Twelve sleeved lithium cells, 21.2 mm in diameter and 70.2 mm long, stand upright in each tier of a drone's battery and must be held apart at top and bottom, with their end faces left free for welding. From the pack's axis, four cell centres lie at (6.4, 11.1), (25.6, 0), (25.6, 22.2) and (6.4, 33.3) mm, and the pattern repeats at 120° and 240°; M3 tie rods pass 41 mm out at 60°, 180° and 300° and clamp the tiers together, all inside a tube of 98.3 mm bore. The foot of the pack, in a sleeve 0.2 mm thick, stands in a narrower well of 92 mm bore. A tier weighs 0.83 kg in cells and sees flight vibration and hard landings. With four of these parts per aircraft, 600 are needed a year.

Neighbouring cells are 22.2 mm apart, so holes of 21.4 mm leave a 0.8 mm web between all cans and 0.1 mm a side for adhesive. The outer wall is 0.9 mm and follows the cells, which keeps the tray within a 45.5 mm radius.

It is only 6 mm high. One tray at each end, flush with the cells, holds them upright, and the long middle stays open and light. The holes go right through, so both the cell ends and the welds are reachable.

Three lugs of 6.8 mm diameter take the tie rods' clamp load, which passes through the adhesive into the cells' sleeves, and by the sleeves' grip into the sides of the cans. The pack's plates also touch the buses welded on the cells, with no gap, so a sleeve that slips lets the load onto the cells' ends. The tie nuts are therefore locknuts, run up only until the plates are seated and not tightened further. The lugs merge with the walls of the two cells beside them. PA12 insulates and is tough in thin webs. Sintering suits this honeycomb, and the same tray turned over serves the other end.

CAD program (build123d, mm):

```python
"""Cell tray. A honeycomb that is bonded on the cells, flush with their ends, with three lugs for the tie rods."""

import math
from build123d import *

CLEAR = {2: 2.4, 2.2: 2.6, 2.5: 2.9, 3: 3.4, 4: 4.3, 5: 5.5}
THIRDS = (0, 120, 240)
CELL_D = 21.2
CELL_PITCH = 22.2
CELL_PLAY = 0.2
TRAY_H, TRAY_WALL, TRAY_LUG_R = 6, 0.9, 3.4
TIE_R = 41
UP = (Align.CENTER, Align.CENTER, Align.MIN)


def polar(r, angle):
    return r * math.cos(math.radians(angle)), r * math.sin(math.radians(angle))


def turned(points, angle):
    return [polar(math.hypot(x, y), math.degrees(math.atan2(y, x)) + angle) for x, y in points]


CELL_GROUP = tuple((CELL_PITCH * x / math.sqrt(12), CELL_PITCH * y / 2) for x, y in ((1, 1), (4, 0), (4, 2), (1, 3)))  # four cells in parallel
CELLS = [xy for angle in THIRDS for xy in turned(CELL_GROUP, angle)]

with BuildPart() as tray:
    with BuildSketch():
        with Locations(*CELLS):
            Circle((CELL_D + CELL_PLAY) / 2 + TRAY_WALL)
    extrude(amount=TRAY_H)
    with PolarLocations(TIE_R, 3, 60):
        Cylinder(TRAY_LUG_R, TRAY_H, align=UP)
        Hole(CLEAR[3] / 2)
    with Locations(*CELLS):
        Hole((CELL_D + CELL_PLAY) / 2)

result = tray.part
```
